Behind a robot's round pedestal cover, two connection boxes need a carrier through which their leads pass. Origin: base axis at floor level, x forward.

- Base pads: 55 mm high, M8 threads at (−333, ±80).
- Boxes: one on each side, backs at y = ±205. M5 screws at x = −365 and −265, heights 80 and 240. Lead port 56 mm at x = −320, height 100. The screws' far side can't be reached with the boxes on.
- A separate hood closes top and rear. It rests at height 310 and takes M5 screws at (−366, ±183) and (−280, ±183).
- Pedestal cover: 616 mm across; keep just clear.
- A gauge post, 28.6 mm across, at (−327, 105) must never be touched.
- Load: boxes, and pulls on their cables.
- 1,000 a year.

The boxes want two upright walls and the base a floor, so one U-shaped channel does it, 410 mm wide. It is laser-cut from 3.42 mm S355 and bent in four lines. That is thick enough to take a tug on a motor cable without ribs, and it needs no welding.

The walls end in lips turned 34 mm inward at the top. They stiffen the free edges and carry the hood's screws. Wherever a screw has no reachable far side, the sheet has a 6.4 mm hole for a pressed-in M5 nut: four in the lips and four in each wall. The floor has two 9 mm holes for the M8 screws.

In front, the floor and the lips are cut to a radius of 309 mm, 1 mm off the pedestal cover. A slot 32 mm wide leaves 1.7 mm round the gauge post, so a knocked housing doesn't move it. The rear stays open, so the leads can be laid in before the hood goes on. Powder coat protects it.

The model, in build123d:

```python
"""Connection housing."""

import math
from build123d import *

CLEARANCE = {3: 3.4, 4: 4.5, 5: 5.5, 6: 6.6, 8: 9, 10: 11, 12: 13.5, 16: 17.5, 20: 22}
CLINCH_HOLE = 6.4
SHEET, PANEL = 1.9, 3.42
BEND_RADIUS = {SHEET: 2.5, PANEL: 4}
DRUM_D = 616
DRUM_TOP = 472
HOUSING_BACK, HOUSING_FRONT, HOUSING_HALF, HOUSING_Z, HOUSING_TOP, HOUSING_LIP = -383, -238, 205, 55, 310, 34
HOUSING_FEET = [(-333, -80), (-333, 80)]
HOOD_SCREWS = [(x, y) for x in (-366, -280) for y in (-183, 183)]
BOX_X = -320
BOX_Z = 160
BOX_FEET = [(x, y) for x in (-45, 55) for y in (-80, 80)]
BOX_PORT, BOX_PORT_D = (0, -60), 56
POST_AT = (-327, 105)
POST_SLOT = 32


def top(x=0, y=0, z=0):
    return Plane((x, y, z), (1, 0, 0), (0, 0, 1))


def left(x=0, y=0, z=0):
    return Plane((x, y, z), (1, 0, 0), (0, 1, 0))


def front(x=0, y=0, z=0):
    return Plane((x, y, z), (0, 1, 0), (1, 0, 0))


def turned(profile, plane=Plane.XY):
    """A solid of revolution about the plane's normal, from (diameter, height) corners."""
    return Solid.revolve(plane * Face(Wire.make_polygon([(d / 2, 0, z) for d, z in profile])), 360, Axis(plane.origin, plane.z_dir))


def ring(bore, outside, low, high, plane=Plane.XY):
    return turned([(bore, low), (outside, low), (outside, high), (bore, high)], plane)


def egg(first, second, inset=0):
    """Two circles (x, radius) on the x axis and their tangents."""
    (x0, r0), (x1, r1) = sorted((x, r - inset) for x, r in (first, second))
    sin = (r0 - r1) / (x1 - x0)
    cos = math.sqrt(1 - sin * sin)
    a, b, c, d = (x0 + r0 * sin, -r0 * cos), (x1 + r1 * sin, -r1 * cos), (x1 + r1 * sin, r1 * cos), (x0 + r0 * sin, r0 * cos)
    return Face(Wire([Edge.make_line(a, b), Edge.make_three_point_arc(b, (x1 + r1, 0), c), Edge.make_line(c, d), Edge.make_three_point_arc(d, (x0 - r0, 0), a)]))


def folded(plane, corners, thickness=PANEL):
    """The section of a bent sheet, from the corners of its middle line."""
    with BuildSketch(plane) as strip:
        with BuildLine():
            FilletPolyline(*corners, radius=BEND_RADIUS[thickness] + thickness / 2)
        trace(line_width=thickness)
    return strip.sketch


HOUSING_SIDE_HOLES = [(BOX_X + x, BOX_Z + y, CLINCH_HOLE) for x, y in BOX_FEET] + [(BOX_X + BOX_PORT[0], BOX_Z + BOX_PORT[1], BOX_PORT_D)]


def post_slot():
    """Clears the gauge post, which stands on the base frame and touches no cover."""
    return top(*POST_AT) * egg((0, POST_SLOT / 2), (80, POST_SLOT / 2))


side, lip, low, high = HOUSING_HALF - PANEL / 2, HOUSING_HALF - HOUSING_LIP, HOUSING_Z + PANEL / 2, HOUSING_TOP - PANEL / 2
channel = folded(front(HOUSING_BACK), [(-lip, high), (-side, high), (-side, low), (side, low), (side, high), (lip, high)])
with BuildPart() as housing:
    extrude(channel, HOUSING_FRONT - HOUSING_BACK, dir=(1, 0, 0))
    add([ring(0, DRUM_D + 2, 0, DRUM_TOP), Solid.extrude(post_slot(), (0, 0, DRUM_TOP))], mode=Mode.SUBTRACT)
    with Locations(*[(x, y, low) for x, y in HOUSING_FEET]):
        Hole(CLEARANCE[8] / 2, PANEL)
    with Locations(*[(x, y, high) for x, y in HOOD_SCREWS]):
        Hole(CLINCH_HOLE / 2, PANEL)
    for x, z, d in HOUSING_SIDE_HOLES:
        with Locations(left(x, 0, z)):
            Hole(d / 2)

result = housing.part
```
